On the drive end of a ball screw, a pair of bearings and two spacer collars are clamped against a shoulder. This part does the clamping and must not work loose at 3,000 rpm with reversing thrust up to 2,150 N.

- Shaft thread: M15 x 1, 11 mm long.
- It bears on a collar 20 mm outside, 15 mm bore.
- A coupling ends 9 mm in front of that collar and turns with the shaft.
- Radial room: 30 mm from the axis, open above.
- Tightened with an ordinary spanner. The thread must survive being undone for service.
- 600 a year.

Nine millimetres of length allow a nut 8 thick, with 1 mm left to the coupling. Less its chamfers, that gives seven full turns of M15 x 1.

A second nut for locking has no room, so a set screw does it: M4 x 8 with a brass tip, which grips the shaft's thread without marking it. It needs length of thread. Across a 22 mm flat the wall is only 3.5 mm, but through a corner it is 6. That is why the nut is square and the screw goes through a corner. It stands 2 mm proud there, well inside the room.

The flats take a 22 mm spanner. The corners are turned down to 27 mm.

The nut is turned from bright square bar of C45, so the flats come with the stock. Thread and clamping face are cut in one chucking: a face out of square would bend the shaft as it tightens. It is blackened afterwards.

The part in build123d (millimetres):

```python
"""Lock nut. Square nut, M15 x 1, with a set screw through one corner."""

from build123d import *

LEAD_IN = 0.5  # chamfer at bores, collars and shaft ends
EDGE = 0.3  # a sleeve's chamfer unless another is given; this nut takes LEAD_IN
JOURNAL_D = 15
LOCK_NUT_T = 8
LOCK_NUT_FLATS = 22
LOCK_NUT_D = 27
SET_SCREW_M = 4
ON_FLOOR = (Align.CENTER, Align.CENTER, Align.MIN)
SET_SCREW_WAY = Pos(0, 0, LOCK_NUT_T / 2) * Rot(0, 0, 45) * Rot(0, 90, 0)  # from the lock nut's middle out through a corner


def turned(*corners):
    """The solid that an outline of (radius, z) gives about z."""
    with BuildPart() as solid:
        with BuildSketch(Plane.XZ):
            with BuildLine():
                Polyline(*corners, close=True)
            make_face()
        revolve(axis=Axis.Z)
    return solid.part


def sleeve(outside, inside, length, edge=EDGE):
    """A ring with its four edges chamfered, from z = 0 up."""
    r, h = outside / 2, inside / 2
    return turned((h, edge), (h + edge, 0), (r - edge, 0), (r, edge), (r, length - edge), (r - edge, length), (h + edge, length), (h, length - edge))


with BuildPart() as nut:
    add(sleeve(LOCK_NUT_D, JOURNAL_D, LOCK_NUT_T, LEAD_IN))
    Box(LOCK_NUT_FLATS, LOCK_NUT_FLATS, LOCK_NUT_T, align=ON_FLOOR, mode=Mode.INTERSECT)
    with Locations(SET_SCREW_WAY):
        Cylinder(SET_SCREW_M / 2, LOCK_NUT_D, align=ON_FLOOR, mode=Mode.SUBTRACT)

result = nut.part
```
